A small robot carries litter in a bin at its back. This part forms the bin's floor, front and rear; two flat side panels close its ends.

- Capacity: 1 litre and 200 g of dry, light litter.
- The side panels' inner faces are 207 mm apart.
- The bin hangs on an axis across its width and tips rearward through 160° to empty over its rear rim.
- Fixed links stand 107 mm ahead of that axis. Nothing may touch them as the bin turns.
- The rear wall may lie up to 65 mm behind the axis, and the rim up to 60 mm above it.
- An arm drops litter in from the front and above.
- Untipped, the bin must settle forward onto its rests under the litter's weight.
- Low mass and low cost matter. Five a year, with replacements likely.

Light, dry litter and a low price point to card. One 1.5 mm sheet, laser cut and folded over a form, makes rear wall, floor and front wall without a seam between them. It is 207 mm wide, to fit between the side panels.

The floor falls 22° toward the front. That puts the litter's centre about 23 mm ahead of the axis, so its weight holds the bin on its rests. Tipped 160°, the rear wall becomes a chute that slopes 70° down to its rim, and the floor hangs above it.

The rear wall is 67 mm high. The front wall is 85 mm high and ends 37 mm below the rear rim, so the arm can come in over it. Below that lip the trough holds about 1.5 litres. The front lower fold has a 3 mm outside radius and turns at about 104 mm from the axis, which clears the links.

The part in build123d (millimetres):

```python
"""Bin trough, untipped: x runs forward, z up. The tipping axis runs along y at x = -160.5, z = 172.5."""

import math
from build123d import *

def polar(radius, angle, centre=(0, 0)):
    return centre[0] + radius * math.cos(math.radians(angle)), centre[1] + radius * math.sin(math.radians(angle))


def heading(a, b):
    return math.degrees(math.atan2(b[1] - a[1], b[0] - a[0]))


SHEET, BEND_R = 2, 2  # defaults of bent(); the trough gives its own
BIN_REAR = -217
BIN_FRONT = -80
BIN_TOP = 225
BIN_Y = 105
CARD = 1.5
BIN_HEEL = 158
BIN_TOE = 103
BIN_LIP = 188


def outline(*corners):
    """A closed outline through corners (x, y), or (x, y, radius) where it is rounded."""
    runs = []
    for before, here, after in zip(corners[-1:] + corners[:-1], corners, corners[1:] + corners[:1]):
        p, radius = Vector(here[:2]), here[2] if len(here) > 2 else 0
        u, v = (Vector(before[:2]) - p).normalized(), (Vector(after[:2]) - p).normalized()
        half = math.radians(u.get_angle(v)) / 2
        back = radius / math.tan(half)
        runs.append([p + u * back, p + (u + v).normalized() * (radius / math.sin(half) - radius), p + v * back] if radius else [p])
    return joined(runs)


def joined(runs):
    """A face from single points and three-point arcs, with straight lines between them."""
    edges = []
    for run, following in zip(runs, runs[1:] + runs[:1]):
        if len(run) == 3:
            edges.append(Edge.make_three_point_arc(*run))
        if (Vector(run[-1]) - Vector(following[0])).length > 1e-6:
            edges.append(Edge.make_line(run[-1], following[0]))
    face = Face(Wire(edges))
    return face if face.normal_at().Z > 0 else -face


def bent(path, thickness=SHEET, radius=BEND_R):
    """The section of a bent sheet: one face runs along path, the sheet's thickness lies to its left."""
    ways = [heading(a, b) for a, b in zip(path, path[1:])]
    right, left = [], []
    for point, a, b in zip(path, ways[:1] + ways, ways + ways[-1:]):
        turn = (b - a + 180) % 360 - 180
        radii = (0, 0) if a == b else (radius + thickness, radius) if turn > 0 else (radius, radius + thickness)
        right.append((*point, radii[0]))
        left.append((*polar(thickness / math.cos(math.radians(turn / 2)), a + 90 + turn / 2, point), radii[1]))
    return outline(*right, *left[::-1])


with BuildPart() as trough:
    extrude(Plane.XZ * bent([(BIN_REAR, BIN_TOP), (BIN_REAR, BIN_HEEL), (BIN_FRONT, BIN_TOE), (BIN_FRONT, BIN_LIP)], CARD, CARD), BIN_Y - CARD, both=True)

result = trough.part
```
